Background: a robot arm's controller sits in an open plastic tub, and pupils plug in leads from the open side. The lid closes that side and holds the circuit board down.

Datum: centre of the opening, seen from outside; x to the right, away from the USB end, y up.

- Opening: 113.2 x 75.2 mm, corner radius 4.6. The lid lies flush with the rim.
- Board: top face 13.5 mm below the rim, 1.6 mm thick. M3 threaded inserts lie directly under it at (-41, 25), (41, 25), (43, -31.5) and (-12.6, -31.5).
- Tallest part under the lid: 10.8 mm above the board.
- Access needed to: six servo plugs, 2.5 x 7.6 mm each, at x 4 to 29, y 29; a power plug about 8 x 10 mm at (-26, -28); a switch with a 5 mm neck at (-27, -13); a charging socket 8 mm across at (-37, 1).
- The converters' heat must get out.
- 1,000 a year, opened for repairs with a screwdriver.

The lid has to reach down to the board at four points, so it is a plate with posts, moulded in ABS in one piece. Four screws then hold both lid and board.

The plate is 112.9 x 74.9 mm, 0.15 mm clear all round, and 2.4 mm thick. That leaves 11.1 mm above the board, just over the tallest part. The posts are 9.4 mm across at the plate and press on the board. Each is bored to 6.4 mm from outside, which sinks the screw head and keeps the post wall at about 1.5 mm, so it does not leave a deep sink mark. A 2.4 mm floor takes the head. An M3 x 8 screw then has 4 mm left for the insert.

The plate's edge, the posts and their bores have 1 degree of draft.

The servo plugs share one window of 38 x 16 mm, with room for fingers. The power plug has one of 15 x 14 mm. The switch and charging socket get round holes. Eighteen slots of 14 x 2 mm let the heat out.

CAD program (build123d, mm):

```python
"""Controller lid. x and y run from the centre of the opening; z = 0 is the outside of the tub's floor, so the rim lies at z = 21.5, and z points out of the tub."""

from build123d import *

PATTERN_HOLE = 3.2
CORNER_R = 2
BOARD_T = 1.6
PITCH = 6.3
DRAFT = 1
BOX_L = 118
BOX_H = 80
BOX_D = 21.5
BOX_R = 7
BOX_WALL = 2.4
LID_PLAY = 0.15
PORT_PLAY = 0.7
BOX_SCREWS = [(-41, 25), (41, 25), (43, -31.5), (-2 * PITCH, -31.5)]
POST_D = 9.4
POST_BORE = 6.4
POST_FLOOR = 2.4
MAIN_Z = 6.4
MAIN_TOP = MAIN_Z + BOARD_T
SCREW_SEAT = MAIN_TOP + POST_FLOOR
LID_VENT, LID_VENTS = (14, 2), [(x, y) for x in range(0, 41, 5) for y in (-17, 4)]
SERVO_WINDOW_AT, SERVO_WINDOW, POWER_WINDOW, SWITCH_HOLE = (16.5, 27), (38, 16), (15, 14), 6.4
POWER_PORT = (-26, -28)
SWITCH_AT = (-27, -13)
CHARGE_AT = (-37, 1)
CHARGE_NOSE_D = 8

inset = BOX_WALL + LID_PLAY
with BuildPart() as lid:
    with BuildSketch(Plane.XY.offset(BOX_D)):
        RectangleRounded(BOX_L - 2 * inset, BOX_H - 2 * inset, BOX_R - inset)
    extrude(amount=-BOX_WALL, taper=DRAFT)
    with BuildSketch(Plane.XY.offset(BOX_D - BOX_WALL)):
        with Locations(*BOX_SCREWS):
            Circle(POST_D / 2)
    extrude(amount=MAIN_TOP - BOX_D + BOX_WALL, taper=DRAFT)
    with BuildSketch(Plane.XY.offset(BOX_D)):
        with Locations(*BOX_SCREWS):
            Circle(POST_BORE / 2)
    extrude(amount=SCREW_SEAT - BOX_D, taper=DRAFT, mode=Mode.SUBTRACT)
    with Locations(*BOX_SCREWS):
        Hole(PATTERN_HOLE / 2)
    with BuildSketch(Plane.XY.offset(BOX_D)):
        with Locations(SERVO_WINDOW_AT):
            RectangleRounded(*SERVO_WINDOW, CORNER_R)
        with Locations(POWER_PORT):
            RectangleRounded(*POWER_WINDOW, CORNER_R)
        with Locations(SWITCH_AT):
            Circle(SWITCH_HOLE / 2)
        with Locations(CHARGE_AT):
            Circle(CHARGE_NOSE_D / 2 + PORT_PLAY)
        with Locations(*LID_VENTS):
            SlotOverall(*LID_VENT, rotation=90)
    extrude(amount=-BOX_WALL, mode=Mode.SUBTRACT)

result = lid.part
```
